On each thigh of a wearable seat, this part guides the piece that carries the seat and locks it at four positions 28 mm apart. The sliding piece is 26.4 mm wide and 12.6 mm thick, with a back 18.4 mm wide raised by 2.4 mm. Its underside is drafted and falls away toward the edges. A sprung button at mid-thickness, with a head of 10.6 mm along the slide by 8.1 mm, points left on one leg and right on the other, and a fingertip must press it flush. At the longest setting 63 mm of the piece stays inside, while 511 N pushes square to it 91 mm beyond the end. Up to 590 N acts lengthways, and both can double. The plastic thigh offers a flat front with three M4 nuts on its middle line, 46 mm apart. Travel must end at 84 mm: each side of the piece has a pocket for a stop, which begins 57.3 mm from its inner end. The yearly number is 3,000.

The overhung seat pries at the lips with 511 × 91 / 63 = about 740 N, briefly double that, so the guide is a C-section in 6061-T6. Extrusion gives the same section all along. It is sawn to 114 mm, then milled. The base is 3.2 mm thick, the walls 3 mm and the lips 2.8 mm, with a 19 mm opening for the raised back.

Beside each wall the floor is raised by 0.3 mm. The drafted underside bears on these runners and not on the middle of the floor, where it would bend the base more. Four windows of 11 × 8.5 mm go through both walls, so the same part serves either leg. Between its corner radii of 1.7 mm the button bears on 4.7 × 3 mm: 590 / 14.1 = 42 MPa, briefly 84 MPa, well under the rail's yield of about 275 MPa. Three countersunk holes keep the M4 heads out of the slide's way, and a tapped M3 hole near one end takes a stop screw.

The part in build123d (millimetres):

```python
"""Seat rail. Along x from its middle, base on z = 0. With windows in both walls it serves either leg."""

import math
from build123d import *

PLAY = 0.2  # a side, over and under the sliding piece
THIGH_FRONT = 41
RAIL_Z, RAIL_HALF, RAIL_H = (76, 190), 16.5, 19
RAIL_BASE = 3.2
RAIL_WALL = 3
RAIL_LIP = 2.8
RAIL_GAP = 9.5
RUNNER_Y, RUNNER_H = 6, 0.3  # the floor is raised beside both walls, so that the carrier's drafted underside bears there and not on the floor's middle
RAIL_MID = sum(RAIL_Z) / 2
RAIL_SCREW_Z = [RAIL_MID + k * 46 for k in (-1, 0, 1)]
PITCH, NOTCHES = 28, 4  # of the windows
WINDOW, WINDOW_R = (11, 8.5), 1.6
RAIL_HOLE, RAIL_SINK = 4.5, 9.1
CARRIER_X = (THIGH_FRONT + RAIL_BASE + PLAY, THIGH_FRONT + RAIL_H - RAIL_LIP - PLAY)
CARRIER_MID = sum(CARRIER_X) / 2
RAIL_LEVEL = CARRIER_MID - THIGH_FRONT  # of its windows
STOP_D = 3
RAIL_STOP = 53
sin, cos, tan = (lambda a, f=f: f(math.radians(a)) for f in (math.sin, math.cos, math.tan))


def outline(view, at, way, corners):
    """A face in the view "xy", "xz" or "yz", at a distance along the third axis and looking its way. Corners are (u, v) or (u, v, radius)."""
    space = {"xy": lambda u, v, w: Vector(u, v, w), "xz": lambda u, v, w: Vector(u, w, v), "yz": lambda u, v, w: Vector(w, u, v)}[view]
    points, edges, ends = [space(c[0], c[1], at) for c in corners], [], []
    for k, p in enumerate(points):
        radius = corners[k][2] if len(corners[k]) > 2 else 0
        a, b = (points[k - 1] - p).normalized(), (points[(k + 1) % len(points)] - p).normalized()
        half = a.get_angle(b) / 2
        ends.append((p + a * (radius / tan(half)), p + (a + b).normalized() * (radius / sin(half) - radius), p + b * (radius / tan(half))) if radius else (p, None, p))
    for k, (first, middle, last) in enumerate(ends):
        if middle is not None:
            edges.append(Edge.make_three_point_arc(first, middle, last))
        edges.append(Edge.make_line(last, ends[(k + 1) % len(ends)][0]))
    face = Face(Wire(edges))
    return face if face.normal_at().dot(space(0, 0, way)) > 0 else -face


def disc(x, y, z, way, diameter):
    """A circle square to y."""
    return Face(Wire.make_circle(diameter / 2, Plane((x, y, z), x_dir=(1, 0, 0), z_dir=(0, way, 0))))


def rail_section():
    """Across the rail: (y, height)."""
    inner, top = RAIL_HALF - RAIL_WALL, RAIL_H - RAIL_LIP
    half = [(RAIL_HALF, 0, 1), (RAIL_HALF, RAIL_H, 2), (RAIL_GAP, RAIL_H, 0.5), (RAIL_GAP, top, 0.5), (inner, top, 0.4), (inner, RAIL_BASE + RUNNER_H, 0.4),
            (RUNNER_Y, RAIL_BASE + RUNNER_H, 0), (RUNNER_Y - 1, RAIL_BASE, 0)]
    return half + [(-y, h, r) for y, h, r in reversed(half)]


length = RAIL_Z[1] - RAIL_Z[0]
with BuildPart() as rail:
    extrude(outline("yz", -length / 2, 1, rail_section()), length)
    with BuildSketch(Plane.XZ):
        with Locations((0, RAIL_LEVEL)):
            with GridLocations(PITCH, 0, NOTCHES, 1):
                RectangleRounded(*WINDOW, WINDOW_R)
    extrude(amount=RAIL_HALF, both=True, mode=Mode.SUBTRACT)
    with Locations(*[(z - RAIL_MID, 0, RAIL_BASE) for z in RAIL_SCREW_Z]):
        CounterSinkHole(RAIL_HOLE / 2, RAIL_SINK / 2, RAIL_BASE + 1, 90)
    extrude(disc(-RAIL_STOP, RAIL_HALF, RAIL_LEVEL, -1, STOP_D), RAIL_WALL + 1, mode=Mode.SUBTRACT)  # M3

result = rail.part
```
